Below the thrust disc of a floating pump rotor sits an electromagnet that pulls it down, against a second one above. Its body also houses the lower touchdown bearings. Depths run down from its pole faces.

- Disc: Ø80 mm, 0.4 mm above. Its hub, at most Ø31, passes down through the middle.
- Coil: on a bobbin Ø48.2 to Ø70.8 mm, 14 mm high. Two leads go out sideways at 0°.
- Spacer ring above: bore Ø82, outside Ø101, lower face at 3 mm. It sets the axis.
- Bearings: a pair, Ø37 outside, 14 mm wide together, with a 0.5 mm shim (Ø33 to Ø36.6) at each end. A holder clamps them from below, at 26 mm.
- Four M4 screws on Ø92 at 45° run up from the holder, past this part.
- A stuck upper magnet can press the bearings upward with 2.3 kN.
- The well around it is Ø112, and cables share it.
- Make 400 a year.

Magnet and bearing seat could be two parts, but each joint would use up some of the small clearance in the touchdown bearings. So I turn both from one piece of mild steel, which carries the field. The locating diameters are ground, and the part is nickel-plated.

A spigot, Ø81.98 and 3 mm high, centres it in the spacer ring with 0.01 mm of play all round. From below, a Ø37 seat 15 mm deep takes both bearings and both shims. The shims are ground to suit, so they set the bearings' height and preload.

The seat ends at a ledge with a Ø33 hole, which clears the hub by at least 1 mm. The ledge is 11 mm thick. Through the shim it sees 2,300 / 197 mm² = 12 MPa.

The coil groove, Ø48 to Ø71, is 15 mm deep and overlaps the bearing seat by 4 mm. The wall between them is 5.5 mm. A Ø5 side hole brings out the leads, and four Ø4.5 holes pass the screws.

The part in build123d (millimetres):

```python
"""Lower yoke."""

from math import cos, radians, sin
from build123d import *

STACK_CIRCLE = 92
YOKE_R = 50.5
LOWER_YOKE_H = 26
POT = (24, 35.5, 15)
STEP_R = 41
STEP_H = 3
STEP_PLAY = 0.01
LOWER_BEARING = (12.5, 18.5, 7)
SHIM_RADII, SHIM_T = (16.5, 18.3), 0.5
LOWER_SEAT = 2 * (LOWER_BEARING[2] + SHIM_T)


def polar(r, angle, z=0):
    return Vector(r * cos(radians(angle)), r * sin(radians(angle)), z)


def radial(r, angle, z):
    """A place on the side of the yoke, with its z pointing outward and its y up."""
    return Plane(polar(r, angle, z), polar(1, angle + 90), polar(1, angle)).location


def circle(d, n, z=0, start=0):
    return [Pos(polar(d / 2, start + k * 360 / n, z)) for k in range(n)]


def turned(*points, mode=Mode.ADD):
    """Revolves an outline of (radius, z) or (radius, z, fillet) about z."""
    with BuildSketch(Plane.XZ) as outline:
        Polygon(*[p[:2] for p in points], align=None)
        for r, z, radius in (p for p in points if len(p) == 3):
            fillet(outline.vertices().sort_by_distance((r, z, 0))[0], radius)
    revolve(outline.sketch, Axis.Z, mode=mode)


def band(r0, r1, z0, z1, mode=Mode.ADD):
    turned((r0, z0), (r1, z0), (r1, z1), (r0, z1), mode=mode)


def drill(places, d, depth):
    """Holes that run down the -z of each place."""
    with Locations(*places):
        Cylinder(d / 2, depth, align=(Align.CENTER, Align.CENTER, Align.MAX), mode=Mode.SUBTRACT)


with BuildPart() as piece:
    band(SHIM_RADII[0], YOKE_R, -LOWER_YOKE_H, 0)
    band(STEP_R - STEP_PLAY, YOKE_R, -STEP_H, 0, Mode.SUBTRACT)
    band(0, LOWER_BEARING[1], -LOWER_YOKE_H, LOWER_SEAT - LOWER_YOKE_H, Mode.SUBTRACT)
    band(POT[0], POT[1], -POT[2], 0, Mode.SUBTRACT)
    drill(circle(STACK_CIRCLE, 4, 0, 45), 4.5, LOWER_YOKE_H)
    drill([radial(YOKE_R, 0, -POT[2] / 2)], 5, 17)

result = piece.part
```
